Removable with the tool, this plate passes 60 kN from a nest block behind it to a reaction plate in front. From the press axis (x across, z up, mm), the 232 wide reaction plate has M10 screws at ±103, 7 and 10 mm dowels, standing out 10, at ±103, −11; the nest block, 148 wide from z −48 to 28, takes M10 screws at 0, 14 and 0, −29, and its 16 mm guide pillars reach 18 into the plate at ±60, −32. Two frames, 25 thick at x ±68 with tops at −64, back the reaction plate and must carry the tool when it is off its dowels; a third rib, at x 0, backs the reaction plate too but does not reach under the tool, while a controller's magnets grip the left edge down to z −77; ten plates are needed a year.

The load arrives at the middle and, with the middle rib's help left out, leaves at two supports 136 mm apart. C45, milled from block, gives flat faces and enough strength.

The plate is 42 mm thick. If it had to span the supports alone, with the full height of both screw heads' recesses taken out, the stress would be 30,000 x 68 / (56 x 42² / 6) = 124 MPa.

The lower edge over the frames is at z −63.7. On its dowels the tool therefore hangs 0.3 mm clear of the frames, and off them it settles on the frames and slides. Outside the frames the plate reaches down to −82, which gives the magnets their steel edge. These legs start 11 mm from the frames' flanks.

The nest block's screw heads are sunk 11 mm, so the front face lies flat on the reaction plate. Dowel and pillar bores have 0.06 mm of slip and are 12 and 19 mm deep, so neither pin bottoms.

CAD program (build123d, mm):

```python
"""Left anvil plate."""

import math
from collections import namedtuple
from build123d import *

CENTRE_X, STATION_PITCH = 26, 326
RIB_T = 25
SEAT = -64
TOOL_TOP = 28
ANVIL_T = 42
ANVIL_BOTTOM = -82
ANVIL_REST = 0.3  # off its dowels a tool sinks so far, and slides on the side frames
NEST_SCREW_Z = (14, -29)
SLIP_FIT = 0.06
PILLAR_D = 16
PILLAR_X = 60
PILLAR_Z = -32
PILLAR_IN = 18
DOWEL_D, DOWEL_L, DOWEL_SUNK = 10, 40, 30  # a tool comes off them within its stroke
NOZZLE_SCREW = (12, -2)
Station = namedtuple("Station", "side x inward plate_w frame_x plate_screws dowel foot_x head_w ram_w cover_w cover_screw_x window_w hood_w slot_x")
LEFT = Station("Left", CENTRE_X - STATION_PITCH / 2, 1, 232, 68, ((103, 7),), (103, -11), 28, 156, 86, 148, 60, 54, 128, 30)
RIGHT = Station("Right", CENTRE_X + STATION_PITCH / 2, -1, 216, 38, ((93, 13), (93, -59)), (71, -71), 80, 122, 63, 104, 43, 36, 96, 25)
BACK = (0, 1, 0)
FRONT = (0, -1, 0)
PLUS_X = (1, 0, 0)
PITCH = {3: 0.5, 4: 0.7, 5: 0.8, 6: 1, 8: 1.25, 10: 1.5, 12: 1.75, 16: 2, 24: 3}
CLEARANCE = {4: 4.5, 5: 5.5, 6: 6.6, 8: 9, 10: 11, 12: 13.5}
COUNTERBORE = {8: (14, 9), 10: (18, 11)}
LEAD_IN = 0.5
DRILL_POINT = 140
Holes = namedtuple("Holes", "name kind d depth way points through pitch pilot countersink point", defaults=(False, None, None, None, DRILL_POINT))


def pilot_of(h):
    """Diameter and depth of the drill that makes, or goes ahead of, a hole."""
    if h.kind == "tap":
        pitch = h.pitch or PITCH[h.d]
        return round(h.d - pitch + 0.01, 1), h.pilot or h.depth + 3 * pitch
    if h.kind == "ream":
        return round(h.d) - 0.25, h.pilot or h.depth + 1.5
    return CLEARANCE[h.d] if h.kind == "sunk" else h.d, h.depth


def hole_section(h):
    """Half section of a hole: radius and depth."""
    r, (pilot, deep) = h.d / 2, pilot_of(h)
    edge = h.countersink / 2 - r if h.countersink else LEAD_IN * (h.kind in ("ream", "bore"))
    wall = [(r + edge, 0), (r, edge), (r, h.depth)] if edge else [(r, 0), (r, h.depth)]
    if h.kind == "sunk":
        d, sink = COUNTERBORE[h.d]
        wall = [(d / 2, 0), (d / 2, sink), (pilot / 2, sink), (pilot / 2, h.depth)]
    if h.through or h.kind in ("flat", "bore"):
        return [(0, 0), *wall, (0, h.depth)]
    below = [(pilot / 2, h.depth), (pilot / 2, deep)] if deep > h.depth else []
    return [(0, 0), *wall, *below, (0, deep + pilot / 2 / math.tan(math.radians(h.point / 2)))]


def outline(points):
    """A sketch through corners (u, v) or (u, v, radius)."""
    with BuildSketch() as sketch:
        with BuildLine():
            Polyline(*[p[:2] for p in points], close=True)
        make_face()
        for u, v, r in [p for p in points if len(p) > 2 and p[2]]:
            fillet(sketch.vertices().sort_by_distance((u, v, 0))[0], r)
    return sketch.sketch


def turned(section):
    """A solid of revolution about z from its half section (radius, z)."""
    with BuildPart() as part:
        revolve(Plane.XZ * outline(section), Axis.Z)
    return part.part


def cut_holes(groups):
    """Cuts the listed holes in the piece that is being built."""
    for h in groups:
        hole = turned(hole_section(h))
        add([Plane(origin=p, z_dir=h.way) * hole for p in h.points], mode=Mode.SUBTRACT)


def mirrored(half):
    """A whole outline from its right half."""
    return [*half, *[(-p[0], *p[1:]) for p in reversed(half)]]


def pairs(points):
    """Each (x, z) and its mirror image."""
    return [(s * x, z) for x, z in points for s in (-1, 1)]


def anvil_outline(st):
    notch = st.frame_x + RIB_T / 2 + 11  # clears the side frames
    return mirrored([(notch, SEAT + ANVIL_REST, 11), (notch, ANVIL_BOTTOM), (st.plate_w / 2, ANVIL_BOTTOM), (st.plate_w / 2, TOOL_TOP)])


NOZZLE_SCREWS = [(ANVIL_T / 2 + s * NOZZLE_SCREW[0], NOZZLE_SCREW[1]) for s in (-1, 1)]


def anvil_holes(st):
    holes = [
        Holes("anvil screws", "tap", 10, 27, BACK, [(x, 0, z) for x, z in pairs(st.plate_screws)]),
        Holes("dowels", "bore", DOWEL_D + SLIP_FIT, DOWEL_L - DOWEL_SUNK + 2, BACK, [(x, 0, z) for x, z in pairs([st.dowel])]),
        Holes("nest block screws", "sunk", 10, ANVIL_T, BACK, [(0, 0, z) for z in NEST_SCREW_Z], True),
        Holes("pillars", "bore", PILLAR_D + SLIP_FIT, PILLAR_IN + 1, FRONT, [(s * PILLAR_X, ANVIL_T, PILLAR_Z) for s in (-1, 1)])]
    if st is RIGHT:
        holes.append(Holes("nozzle plate", "tap", 4, 9, PLUS_X, [(-st.plate_w / 2, y, z) for y, z in NOZZLE_SCREWS]))
    return holes


st = LEFT

with BuildPart() as anvil:
    extrude(Plane.XZ * outline(anvil_outline(st)), ANVIL_T, BACK)
    cut_holes(anvil_holes(st))

result = anvil.part
```
